In a toy's gear trains this piece takes the motion from a motor's worm and passes it to the next gear, at about 350 rpm. It runs on a 2 mm steel pin. Heights are from the worm's axis: the worm is single-start, right-handed, module 0.5 and 5 mm in pitch diameter, and crosses 9.5 mm from the pin; the next gear, of nylon, has 32 teeth of module 0.6 with a profile shift of −0.35, stands 12.6 mm from the pin and lies between −2.8 and −7 mm. The case leaves a radius of 8.1 mm, from −7.65 to 2.7 mm. In the trains that move the legs another gear turns on the same pin, and its 5.2 mm hub comes up to −7.45 mm. The torque reaches 0.028 N m when a child forces the output, and 400,000 are needed a year.

The distances fix the teeth: 28 for the worm and 10 for the next gear. I mould both in one piece of acetal, which runs well against nylon and on a steel pin without a bush.

The worm teeth are straight, not helical, so the part leaves its tool without being unscrewed. The worm leads by 5.7°, and 0.1 mm of backlash makes room for that. The contact is small, but the load there is only 0.028 / 0.007 = 4 N. This wheel is 4 mm wide, centred on the worm.

The pinion sees 0.028 / 0.003 = 9.3 N. Its profile shift of +0.35 matches the gear's −0.35 and thickens its roots, which are fully rounded. It runs from −2 to −7.3 mm, past the end of its mate. The bore is 2.15 mm, and a 5.2 mm hub stands 0.4 mm above the wheel, so that the hub rubs on the case and the wheel's teeth don't. At the lower end the pinion's own end rubs, on the case or on the hub of the gear below.

CAD program (CadQuery, mm):

```python
"""Worm wheel."""

import math
import cadquery as cq

DRAFT = 0.6
WORM_M = 0.5
WORM_TEETH = 28
SPUR_M = 0.6
PINION = 10
SHIFT = 0.35
WORM_WHEEL_Z = (2, -2, -7.3)
PIN_D = 2


def polar(r, angle):
    return r * math.cos(math.radians(angle)), r * math.sin(math.radians(angle))


def teeth(z, module, count, shift=0, backlash=0):
    """Involute teeth of 20 degrees, the first along x. Spur teeth have fully round roots."""
    pitch, angle = module * count / 2, math.radians(20)
    base = pitch * math.cos(angle)
    root = pitch + module * (shift - 1.25)
    tip = pitch + module * (shift + (0.9 if count == PINION else 1))

    def roll(a):
        return math.tan(a) - a

    def half(r):
        at_pitch = (math.pi / 2 + 2 * shift * math.tan(angle)) / count - backlash / 2 / pitch
        return math.degrees(at_pitch + roll(angle) - roll(math.acos(base / r)))

    flank = [base, (2 * base + tip) / 3 + 0.1 * module, tip]
    outline = cq.Workplane("XY", origin=(0, 0, z)).moveTo(*polar(base, -half(base)))
    for k in range(count):
        a, b = 360 * k / count, 360 * (k + 1) / count
        up, down = ([polar(r, a + s * half(r)) for r in flank] for s in (-1, 1))
        outline = (
            outline.threePointArc(up[1], up[2])
            .lineTo(*down[2])
            .threePointArc(down[1], down[0])
            .threePointArc(polar(root, (a + b) / 2), polar(base, b - half(base)))
        )
    return outline.close()


high, step, low = WORM_WHEEL_Z
top = high + 0.4

wheel = teeth(step, WORM_M, WORM_TEETH, 0, 0.2 * WORM_M).extrude(high - step)
pinion = teeth(low, SPUR_M, PINION, SHIFT).extrude(step - low)
boss = cq.Workplane("XY", origin=(0, 0, high)).circle(5.2 / 2).extrude(top - high, taper=DRAFT)
bore = cq.Workplane("XY", origin=(0, 0, low)).circle((PIN_D + 0.15) / 2).extrude(top - low)

result = wheel.union(pinion).union(boss).cut(bore)
```
